This part pulls a lathe steady rest down onto the bed from below. Datum: the vertical M10 bolt, in the middle of the gap between the ways.
- Ways: 25 mm apart, 7 to 12 mm thick, flat underneath. The part bears on both.
- Above: the rest's flat sole bridges the gap at the top of the ways and must not be touched when clamped.
- Bolt: 50 mm long under its head. Above the ways it also passes 20 mm of foot, a 2 mm washer and an 8.4 mm nut, and should show a full 1.5 mm pitch.
- Bolt head, underneath: 25 mm across with two flats 18 mm apart. Neither head nor part may turn while the nut is tightened from above.
- Pull: 7.5 kN.
- Room: 25 mm either way along the bed.
- Oil and chips; 2,000 a year.

On 12 mm ways the bolt has 50 - 12 - 20 - 2 - 8.4 - 1.5 = 6.1 mm left for the plate, so the ledges under the ways are 6 mm thick. Each carries 3,750 N about 4.2 mm out from the tongue. Over a 42 x 6 mm section that is some 62 N/mm², too much for grey iron but easy for ductile iron.

A tongue 23 mm wide rises 6 mm into the gap. It stops the plate turning, stiffens it over the bolt, and stays 1 mm below the sole on the thinnest ways. R1 roots ease the corner where the ledges bend.

Underneath, two ribs 3 mm high stand 18.5 mm apart and hold the flats of the bolt's head. Sand casting gives the steps and ribs with little to cut away. The ledges and the tongue's sides have 1.5 mm of stock and are milled. The slot between the ribs is milled too, and the 11 mm hole drilled.

The part in build123d (millimetres):

```python
"""Clamp plate."""

from build123d import *

DRAFT = 1.2
EDGE_R = 1.5
CORNER_R = 2
CLAMP_HOLE_D = 11  # ISO 273 medium for M10
PLATE_L, PLATE_W, PLATE_T = 42, 38, 6
WAY_GAP = 25
ROOT_R = 1  # between tongue and ledges
TONGUE_W, TONGUE_H = WAY_GAP - 2 * ROOT_R, 6
RIB_L, RIB_H = 28, 3
PLATE_STOCK = 1.5  # milled off the casting
CLAMP_HEAD_W = 18  # flats between the plate's ribs
PLATE_H = PLATE_T + TONGUE_H
RIB_GAP = CLAMP_HEAD_W + 0.5
HANGING = (Align.CENTER, Align.CENTER, Align.MAX)


def plate_casting():
    """The clamp plate as cast, parted at its underside, with stock on the ledges and the tongue's sides."""
    with BuildPart() as casting:
        for width, height in ((PLATE_W, PLATE_T + PLATE_STOCK), (TONGUE_W + 2 * PLATE_STOCK, PLATE_H), (RIB_L, -RIB_H)):
            with BuildSketch():
                Rectangle(width, PLATE_L)
            extrude(amount=height, taper=DRAFT)
        along_bed = casting.edges().filter_by(Axis.Y).filter_by(lambda e: e.is_interior or e.center().Z < -1)
        fillet(along_bed, EDGE_R)
        fillet(casting.edges().filter_by(Axis.Z, tolerance=2 * DRAFT).group_by(lambda e: abs(e.center().X))[-1], CORNER_R)
    return casting.part


casting = plate_casting()
with BuildPart() as plate:
    add(casting)
    with BuildSketch(Plane.XZ):  # ledges that bear under the ways
        with Locations((TONGUE_W / 2, PLATE_T)):
            RectangleRounded(PLATE_W, PLATE_H, ROOT_R, align=Align.MIN)
        mirror(about=Plane.YZ)
    extrude(amount=PLATE_L, both=True, mode=Mode.SUBTRACT)
    Box(PLATE_W, RIB_GAP, RIB_H, align=HANGING, mode=Mode.SUBTRACT)  # keys the bolt's head
    Hole(CLAMP_HOLE_D / 2)

result = plate.part
```
